Needed: the part behind a humanoid's shoulder that carries the drive lifting the arm sideways. Left and right shoulders are mirror images; 10 a year in all.

Positions are from that drive's axis, which runs fore and aft.
- Gear unit, on the part's front: a 15.98 mm spigot, 4 mm long, in a body 35 mm across. On a 25.5 mm circle it has four M2 threads, 60° to each side of the line to the motor and of its extension, and on that line two M2 screw heads, 3.8 mm across, which stand proud.
- Motor, also in front: 52.5 mm away, 28° inward of straight up, adjustable by 1.5 mm each way for belt tension. It has a 10 mm boss, and two M2 threads on a 17 mm circle, square to that line.
- Shoulder block: two M3 threads, 46 mm inward, at 29 and 51 up. Its edge is 50 mm inward.
- Cover, on the part's back: needs two M3 threads, 9 inward and 58 up, and 20 inward and 70 up.

Peak torque is 4.8 N m.

The gear unit, motor and block mount on one flat face and the cover on the other, so this is a plate, milled from 6061-T6 and anodised black. It is 4 mm thick, the length of the gear unit's spigot.

The peak torque reaches the shoulder block through two screws 22 mm apart: 4.8 / 0.022 = 218 N each. On a 3 mm screw in 4 mm of plate that is 18 MPa, which is low.

A 16 mm bore centres the gear. Four 2.4 mm holes take its screws, and two of 4.4 mm let the proud heads through. The motor's boss and screws sit in slots that allow 1.5 mm each way, so the belt is tightened without a tensioner.

The outline follows the fixings: a radius of 17.4 mm round the gear (as much of the programmed 18 as fits), a straight edge at the block, and a corner at the top for the cover's threads.

Left and right need no separate parts. The bore has a lead-in at both ends, so the same plate is turned over for the other shoulder.

CAD program (CadQuery, mm):

```python
"""Shoulder back plate. x runs outward from the robot's middle and y up from the floor, so the drive's axis is at (159, 972).
On the left shoulder z = 0 is the front face; on the right one the plate is turned over."""

import math
import cadquery as cq

SHOULDER_Z = 1012  # pitch axis
ARM_X, ARM_Z = 159, 972  # roll axis of the shoulder
CLEAR = {2: 2.4, 3: 3.4}  # clearance holes
HEAD_ROOM = {2: 4.4}  # holes that a cap head and its driver pass
LEAD = 0.4
ARM_CIRCLE, ARM_SCREW = 25.5, 2
ARM_REGISTER = 16
ARM_OUT = 33
MOTOR_BOSS, MOTOR_CIRCLE, MOTOR_SCREW = 10, 17, 2
MOUNT_ANGLES, CLOSE_ANGLES = (60, 120, 240, 300), (0, 180)  # four screws carry a unit, two keep it shut
TIGHTEN = 1.5  # a motor slides so far each way in its slots
BELT_PITCH = 2
ARM_BELT = 188
BIG_TEETH, SMALL_TEETH = 60, 20  # this drive's belt runs from 20 teeth to 60, or 3 to 1


def pitch_radius(teeth):
    return teeth * BELT_PITCH / (2 * math.pi)


def centres(belt):
    """The distance between the pulleys for a belt of that length."""
    big, small = pitch_radius(BIG_TEETH), pitch_radius(SMALL_TEETH)
    free = belt - math.pi * (big + small)
    return (free + math.sqrt(free**2 - 8 * (big - small) ** 2)) / 4


def around(circle, angles):
    return [(circle / 2 * math.cos(math.radians(a)), circle / 2 * math.sin(math.radians(a))) for a in angles]


TRUNK_X = 76
ARM_PLATE = 4
SHOULDER_X = TRUNK_X + ARM_OUT
SHOULDER_BASE = 8
SHOULDER_HIGH = 32
SHOULDER_SCREWS = (-11, 11)
ARM_END = 18  # radius of the plates round a gear unit
ROLL_ANGLE = 28
CAP_SCREWS = [(150, 1030), (139, 1042)]


def outline(corners):
    """A wire from corners (u, v, radius). A radius that has no room is taken as large as fits."""
    count, points = len(corners), [cq.Vector(c[0], c[1], 0) for c in corners]
    sides = [points[(k + 1) % count] - points[k] for k in range(count)]
    ways = [side.normalized() for side in sides]
    turns = [math.atan2(ways[k - 1].cross(ways[k]).z, ways[k - 1].dot(ways[k])) for k in range(count)]
    legs = [c[2] * abs(math.tan(t / 2)) for c, t in zip(corners, turns)]
    room = [min(1, sides[k].Length / (legs[k] + legs[(k + 1) % count] + 1e-9)) for k in range(count)]
    ends = []
    for k, point in enumerate(points):
        leg = legs[k] * min(room[k - 1], room[k])
        ends.append((point - ways[k - 1] * leg, ways[k - 1], point + ways[k] * leg))
    edges = []
    for (start, way, end), (following, _, _) in zip(ends, ends[1:] + ends[:1]):
        if (end - start).Length > 1e-5:
            edges.append(cq.Edge.makeTangentArc(start, way, end))
        if (following - end).Length > 1e-5:
            edges.append(cq.Edge.makeLine(end, following))
    return cq.Wire.assembleEdges(edges)


SHOULDER_HOLES = [(SHOULDER_X + SHOULDER_BASE / 2, SHOULDER_Z + u) for u in SHOULDER_SCREWS]
SHOULDER_ROOT = [(SHOULDER_X + 9, SHOULDER_Z + SHOULDER_HIGH / 2, 4), (SHOULDER_X, SHOULDER_Z + SHOULDER_HIGH / 2, 2), (SHOULDER_X, SHOULDER_Z - SHOULDER_HIGH / 2, 2)]


def roll_end(r):
    return [(ARM_X - 0.45 * r, ARM_Z - r, r), (ARM_X + r, ARM_Z - r, r), (ARM_X + r, ARM_Z + 0.45 * r, r)]


profile = outline([*SHOULDER_ROOT, (SHOULDER_X + 12, SHOULDER_Z - 18, 6), *roll_end(ARM_END), (156, 1034, 10), (142, 1049, 6), (126, 1046, 8)])
plate = cq.Workplane("XY").newObject([profile]).toPending().extrude(-ARM_PLATE)

# An H7 bore with a lead-in at each end: the plate serves on the left and on the right.
reach = ARM_REGISTER / 2 + 1
plate = (
    plate.pushPoints([(ARM_X, ARM_Z)])
    .hole(ARM_REGISTER)
    .edges("%CIRCLE")
    .edges(cq.selectors.BoxSelector((ARM_X - reach, ARM_Z - reach, -ARM_PLATE - 1), (ARM_X + reach, ARM_Z + reach, 1), boundingbox=True))
    .chamfer(LEAD)
)

# Screw holes for the gear unit, and the slots in which its motor slides
seat = cq.Workplane("XY", origin=(ARM_X, ARM_Z, 0)).transformed(rotate=(0, 0, 90 + ROLL_ANGLE))
motor = centres(ARM_BELT)
plate = (
    plate.copyWorkplane(seat)
    .pushPoints(around(ARM_CIRCLE, MOUNT_ANGLES))
    .hole(CLEAR[ARM_SCREW])
    .pushPoints(around(ARM_CIRCLE, CLOSE_ANGLES))
    .hole(HEAD_ROOM[ARM_SCREW])
    .pushPoints([(motor, 0)])
    .slot2D(2 * TIGHTEN + MOTOR_BOSS + 0.2, MOTOR_BOSS + 0.2)
    .cutBlind(-ARM_PLATE)
    .pushPoints([(motor + x, y) for x, y in around(MOTOR_CIRCLE, (90, 270))])
    .slot2D(2 * TIGHTEN + CLEAR[MOTOR_SCREW], CLEAR[MOTOR_SCREW])
    .cutBlind(-ARM_PLATE)
)

result = (
    plate.copyWorkplane(cq.Workplane("XY"))
    .pushPoints(SHOULDER_HOLES)
    .hole(CLEAR[3])
    .pushPoints(CAP_SCREWS)
    .hole(3)
)
```
